Design the middle layer of a servo case: motor and board below its floor, gears above. X runs from the centre, Z from the base, in mm.

- Outline: 40.8 x 20 at Z 4.2. The lower cover's lip enters there, 0.6 high, 0.6 in.
- Upper cover: from Z 25.6, recess 0.6 deep, 0.5 in.
- Screws, 2 diameter: X ±18, Y ±7.6.
- Board, 17 wide: top Z 2.9.
- Motor, 17 diameter: X 10.3, face Z 19.9, boss 4.5, pinion to Z 23.5.
- Gear pins, 1.5 diameter: X 1.3 from Z 20.4; X 10.3 from Z 24.85.
- Their gears: 15.6 diameter from Z 22.1, with a 3.8 centring ring; a 7 hollow ending at Z 27.7.
- Output gear: X -10.2, foot Z 24.4, bore 5.9 x 5, side load 97 N.
- Trimmer: 6.6 wide, back X -13.8, screwdriver axis Z 15.
- Lead seal: 5.8 wide, pressed at Z 4.2.

200,000 a year.

Everything here locates something else, so I want all the seats in one moulding. ABS holds size well, and injection moulding suits the volume. The walls are 1.1 mm and a 1.4 mm deck divides the case. Only the 4.8 mm trimmer hole needs a side core.

The motor's boss centres in a 4.54 mm seat, and a cradle leaves 0.12 mm round the can for glue at the deck, which its draft opens to 0.23 mm at the far end. The second pin stands right above the pinion, so a hood bridges the pinion, open towards the first gear, and carries a blind socket. Both sockets are 1.48 mm for a press fit.

The output gear turns on a 5.8 mm spigot, cored to 3.2 mm to avoid a sink. The 8.4 mm step under it is still about 2.6 mm thick and may sink a little, which only adds to the gear's end float. With 97 N acting 2.3 mm above its root, the stress is 97 x 2.3 / 17.6 = 13 MPa, and the root is rounded. The step has a flat that lets the first gear in. At 97 x 5.1 / 50 = 10 MPa a crack could start from a sharp corner between this flat and the deck, so the flat runs out in a 0.4 mm radius, which ends 0.1 mm above the deck and stays clear of the gear. Ribs 6 mm deep under the deck carry the tilt into the side walls. With the deeper partition that backs the trimmer, they form a box.

The part in CadQuery (millimetres):

```python
"""Middle case."""

import math
import cadquery as cq

LENGTH, WIDTH, CORNER = 40.8, 20, 1.2  # at the lower seam, where the case is widest
DRAFT, RIB_DRAFT = 0.5, 0.75
LOWER_SEAM = 4.2
UPPER_SEAM = 25.6
WALL = 1.1
DECK = 1.4
LIP, SKIRT, LIP_PLAY = 0.6, 0.5, 0.1  # stepped lips at both seams
LOWER_RIM, UPPER_RIM = LOWER_SEAM + LIP, UPPER_SEAM + LIP
INSIDE_CORNER, ROOT, LEAD_IN = 0.7, 0.4, 0.3
TRIM_HOLE, TRIM_Z, TRIM_EDGE = 4.8, 15, 0.2
SCREW_X, SCREW_Y = 18, 7.6
POST_R = 2.05
CLEAR_HOLE = 2.4
NEAR_CENTRES, OUTPUT_CENTRES = 9, 11.5
OUTPUT_X = -10.2
CENTRE_X = OUTPUT_X + OUTPUT_CENTRES
MOTOR_X = CENTRE_X + NEAR_CENTRES
BOARD_THICK = 0.8
BOARD_Z = WALL + 1
BOARD_TOP = BOARD_Z + BOARD_THICK
BOARD_RIBS_X, RIB, RIB_REACH, BOARD_PLAY = (OUTPUT_X, -1.5, 13.8), 1.2, 1.2, 0.2
MOTOR_D = 17
MOTOR_LENGTH = 17
MOTOR_BOSS = 4.5
MOTOR_FACE = BOARD_TOP + MOTOR_LENGTH
MOTOR_PLAY, MOTOR_SEAT_D, GLUE_GAP, CRADLE_END, CRADLE_OPEN = 0.04, 7, 0.12, 12, 5
DECK_UNDER = MOTOR_FACE + 0.2
DECK_TOP = DECK_UNDER + DECK
FLOAT = 0.1
PIN_SEAT = 1.48
PIN_CHAMFER = 0.15
PIN_BOSS = 3.6
HOOD_BOSS = 3.4
SOCKET_FLOOR = 0.5
CENTRE_PIN_Z = MOTOR_FACE + SOCKET_FLOOR
FAR_PIN_Z = 24.85
FIRST_Z = DECK_TOP + 0.6
HOOD_D, HOOD_OPEN, HOOD_CEILING, HOOD_ROOF, HOOD_TOP = 6.4, 0.8, 23.9, 1, 27.6
OUTPUT_Z = 24.4
STAND_D = 8.4
STAND_CORE = 3.2
SPIGOT_D = 5.8
SPIGOT_TOP = 28.9
BRACE_PITCH, BRACE_DEPTH = 6, 6  # box of ribs under the output gear's boss
TRIMMER_SIZE = (4.7, 6.6, 7)
TRIMMER_PLAY = 0.2
TRIMMER_BACK = OUTPUT_X - (BRACE_PITCH + RIB) / 2
NECK_WIDTH = 5.8
SCREWS = [(sx * SCREW_X, sy * SCREW_Y) for sx in (-1, 1) for sy in (-1, 1)]


def lean(height, angle=DRAFT):
    """How far a drafted wall moves in over this height."""
    return abs(height) * math.tan(math.radians(angle))


def circles(part, z, diameter):
    """The round edges at height z that have about this diameter."""
    return part.edges("%CIRCLE").filter(
        lambda edge: abs(edge.Center().z - z) < 1e-4 and abs(2 * edge.radius() - diameter) < 0.4
    )


def case_plan(z, inset=0.0):
    """The outline of the case at height z."""
    inset += lean(z - LOWER_SEAM)
    plan = cq.Sketch().rect(LENGTH - 2 * inset, WIDTH - 2 * inset).vertices().fillet(CORNER - inset)
    return cq.Workplane(origin=(0, 0, z)).placeSketch(plan)


def room_plan(inset, shrink=0.0):
    """The outline of a room between the walls and the four screw posts, moved in by shrink."""
    length, width = LENGTH - 2 * (inset + shrink), WIDTH - 2 * (inset + shrink)
    post = 4 * POST_R + 2 * shrink
    post_corners = cq.selectors.BoxSelector((-SCREW_X, -SCREW_Y, -1), (SCREW_X, SCREW_Y, 1))
    return (
        cq.Sketch()
        .rect(length, width)
        .rarray(2 * (SCREW_X + POST_R), 2 * (SCREW_Y + POST_R), 2, 2)
        .rect(post, post, mode="s")
        .reset()
        .vertices(-post_corners)
        .fillet(INSIDE_CORNER - shrink)
        .reset()
        .vertices(post_corners)
        .fillet(POST_R + shrink)
        .reset()
    )


def room(mouth, floor):
    """The drafted room between the walls and the four screw posts."""
    inset = WALL + lean(mouth - LOWER_SEAM)
    end = room_plan(inset, lean(floor - mouth)).moved(cq.Location((0, 0, floor - mouth)))
    return (
        cq.Workplane(origin=(0, 0, mouth))
        .placeSketch(room_plan(inset), end)
        .loft(ruled=True)
        .faces(">Z" if floor > mouth else "<Z")
        .edges()
        .fillet(ROOT)
    )


def turn(points, x=0.0, y=0.0):
    """A half section of (radius, z) points, revolved about its upright axis at x, y."""
    return cq.Workplane("XZ", origin=(x, y, 0)).polyline(points).close().revolve(360, (0, 0, 0), (0, 1, 0))


def socket(diameter, mouth, end, lead_in=LEAD_IN, drafted=False):
    """The half section of a hole with a lead-in at its mouth."""
    way, r = math.copysign(lead_in, end - mouth), diameter / 2
    return [(0, mouth), (r + lead_in, mouth), (r, mouth + way), (r - drafted * lean(end - mouth), end), (0, end)]


def output_stand():
    """The boss that the output gear rides on: a thrust step and a spigot, both with round roots. Its flat lets the first gear in and has a round root too."""
    step, stand, spigot = OUTPUT_Z - FLOAT, STAND_D / 2, SPIGOT_D / 2
    boss = turn([(0, DECK_UNDER), (stand + 2 * ROOT, DECK_UNDER), (stand + 2 * ROOT, DECK_TOP), (stand, DECK_TOP), (stand - lean(step - DECK_TOP), step), (spigot, step),
                 (spigot - lean(SPIGOT_TOP - step), SPIGOT_TOP - LEAD_IN), (spigot - LEAD_IN, SPIGOT_TOP), (0, SPIGOT_TOP)], OUTPUT_X)
    roots = circles(boss, DECK_TOP, STAND_D).vals() + circles(boss, step, SPIGOT_D).vals()
    boss = boss.newObject(roots).fillet(ROOT)
    # The drafted flat ends 0.1 above the deck, where its round root runs out over the step's
    flat, foot, far = OUTPUT_X + spigot + 0.03, DECK_TOP + 0.1, OUTPUT_X + STAND_D
    cut = (
        cq.Workplane("XZ")
        .polyline([(flat + lean(step - foot), foot), (far, foot), (far, SPIGOT_TOP), (flat - lean(SPIGOT_TOP - step), SPIGOT_TOP)])
        .close()
        .extrude(STAND_D, both=True)
        .edges("|Y")
        .fillet(ROOT)
    )
    return boss.cut(cut)


waist, across = (LOWER_SEAM + UPPER_SEAM) / 2, WIDTH - 1.5 * WALL
case = case_plan(LOWER_SEAM).extrude(UPPER_SEAM - LOWER_SEAM, taper=DRAFT)
case = case.union(case_plan(UPPER_SEAM, SKIRT + LIP_PLAY).extrude(LIP, taper=10))
case = case.cut(room(LOWER_SEAM, DECK_UNDER)).cut(room(UPPER_RIM, DECK_TOP))

# Cradle round the motor's can
rib_end = CRADLE_END - DECK_UNDER
can, slope = MOTOR_D / 2 + GLUE_GAP, lean(rib_end, RIB_DRAFT)
cradle_edge = MOTOR_X - CRADLE_OPEN
cradle = (
    turn([(0, DECK_UNDER), (can + RIB, DECK_UNDER), (can + RIB - slope, CRADLE_END), (0, CRADLE_END)], MOTOR_X)
    .union(cq.Workplane(origin=(cradle_edge, 0, DECK_UNDER)).rect(2 * RIB, across).extrude(rib_end, taper=RIB_DRAFT))
    .intersect(cq.Workplane(origin=(cradle_edge - WIDTH / 2, 0, DECK_UNDER)).rect(WIDTH, 2 * WIDTH).extrude(rib_end, taper=RIB_DRAFT))
    .cut(turn([(0, DECK_UNDER), (can, DECK_UNDER), (can + slope, CRADLE_END), (0, CRADLE_END)], MOTOR_X))
)
case = case.union(cradle)

# Partition with two guides: it backs the trimmer against the screwdriver
partition = cq.Workplane(origin=(TRIMMER_BACK + RIB / 2, 0, DECK_UNDER)).rect(RIB, across).extrude(rib_end, taper=RIB_DRAFT)
guide_y = (TRIMMER_SIZE[1] + RIB + TRIMMER_PLAY) / 2
guide_length = 1.5 + RIB / 2  # rooted in the middle of the partition
guides = (
    cq.Workplane(origin=(TRIMMER_BACK - 1.5 + guide_length / 2, 0, DECK_UNDER))
    .pushPoints([(0, -guide_y), (0, guide_y)])
    .rect(guide_length, RIB)
    .extrude(rib_end, taper=RIB_DRAFT)
)
case = case.union(partition.union(guides))

# With the partition, a box of ribs leads the output boss's tilt into the side walls
brace = cq.Workplane(origin=(OUTPUT_X + BRACE_PITCH / 2, 0, DECK_UNDER)).rect(RIB, across).extrude(-BRACE_DEPTH, taper=RIB_DRAFT)
brace_sides = (
    cq.Workplane(origin=(OUTPUT_X, 0, DECK_UNDER))
    .pushPoints([(0, side * (STAND_D - RIB) / 2) for side in (-1, 1)])
    .rect(BRACE_PITCH, RIB)
    .extrude(-BRACE_DEPTH, taper=RIB_DRAFT)
)
case = case.union(brace.union(brace_sides))

# Recess for the bottom cover's lip; the wall stays whole where it presses the grommet
recess = (
    cq.Sketch()
    .rect(LENGTH - 2 * SKIRT, WIDTH - 2 * SKIRT)
    .vertices()
    .fillet(CORNER - SKIRT)
    .reset()
    .push([(-LENGTH / 2, 0)])
    .rect(3 * WALL, NECK_WIDTH - 2 * LIP_PLAY, mode="s")
    .reset()
)
case = case.cut(cq.Workplane(origin=(0, 0, LOWER_SEAM)).placeSketch(recess).extrude(LIP, taper=DRAFT))

# Ribs over the board's edges; their ends reach down inside the bottom cover
case = case.union(
    cq.Workplane(origin=(BOARD_RIBS_X[0], 0, DECK_UNDER))
    .pushPoints([(0, side * (across / 2 - RIB_REACH)) for side in (-1, 1)])
    .rect(RIB, 2 * RIB_REACH)
    .extrude(BOARD_TOP + BOARD_PLAY - DECK_UNDER, taper=DRAFT)
)
spread = 2 * lean(LOWER_RIM - BOARD_TOP, 5)
case = case.cut(
    cq.Workplane(origin=(BOARD_RIBS_X[0], 0, BOARD_TOP))
    .pushPoints([(0, side * (WIDTH / 2 - WALL + LIP_PLAY)) for side in (-1, 1)])
    .rect(2 * RIB + spread, SKIRT + spread)
    .extrude(LOWER_RIM - BOARD_TOP, taper=5)
)

# Motor seat, hood and the far pin's socket
case = case.union(cq.Workplane(origin=(MOTOR_X, 0, MOTOR_FACE)).circle(MOTOR_SEAT_D / 2).extrude(DECK_UNDER - MOTOR_FACE))
hood_y = math.sqrt((HOOD_D / 2) ** 2 - HOOD_OPEN**2)
hood = (
    cq.Workplane(origin=(MOTOR_X, 0, DECK_TOP))  # open toward the first gear
    .moveTo(-HOOD_OPEN, -hood_y)
    .threePointArc((HOOD_D / 2, 0), (-HOOD_OPEN, hood_y))
    .close()
    .extrude(HOOD_CEILING + HOOD_ROOF - DECK_TOP, taper=DRAFT)
)
case = case.union(hood)
case = case.cut(turn(socket(MOTOR_BOSS + MOTOR_PLAY, MOTOR_FACE, HOOD_CEILING, drafted=True), MOTOR_X))
case = case.union(cq.Workplane(origin=(MOTOR_X, 0, HOOD_CEILING)).circle(HOOD_BOSS / 2).extrude(HOOD_TOP - HOOD_CEILING, taper=DRAFT))
case = case.cut(turn(socket(PIN_SEAT, HOOD_TOP, FAR_PIN_Z), MOTOR_X))

# The centre pin's boss, whose top pilots and carries the first gear
pad = FIRST_Z - FLOAT / 2
case = case.union(
    cq.Workplane(origin=(CENTRE_X, 0, MOTOR_FACE))
    .circle(PIN_BOSS / 2)
    .extrude(pad - MOTOR_FACE)
    .faces(">Z")
    .edges()
    .chamfer(PIN_CHAMFER)
)
case = case.cut(turn(socket(PIN_SEAT, pad, CENTRE_PIN_Z, PIN_CHAMFER), CENTRE_X))
case = case.union(output_stand())
core = STAND_CORE / 2
case = case.cut(turn([(0, DECK_UNDER), (core, DECK_UNDER), (core - 0.2, SPIGOT_TOP), (0, SPIGOT_TOP)], OUTPUT_X))

# Screw passages, cored from both ends
r = CLEAR_HOLE / 2
for x, y in SCREWS:
    case = case.cut(turn([(0, LOWER_RIM), (r, LOWER_RIM), (r - 0.1, waist), (r, UPPER_RIM), (0, UPPER_RIM)], x, y))

# Trim hole, with a round edge
case = case.cut(cq.Workplane("YZ", origin=(-LENGTH / 2, 0, TRIM_Z)).circle(TRIM_HOLE / 2).extrude(2 * WALL, taper=DRAFT))
case = case.edges(
    cq.selectors.BoxSelector(
        (-LENGTH / 2, -TRIM_HOLE, TRIM_Z - TRIM_HOLE),
        (-LENGTH / 2 + SKIRT, TRIM_HOLE, TRIM_Z + TRIM_HOLE),
    )
).fillet(TRIM_EDGE)

result = case
```
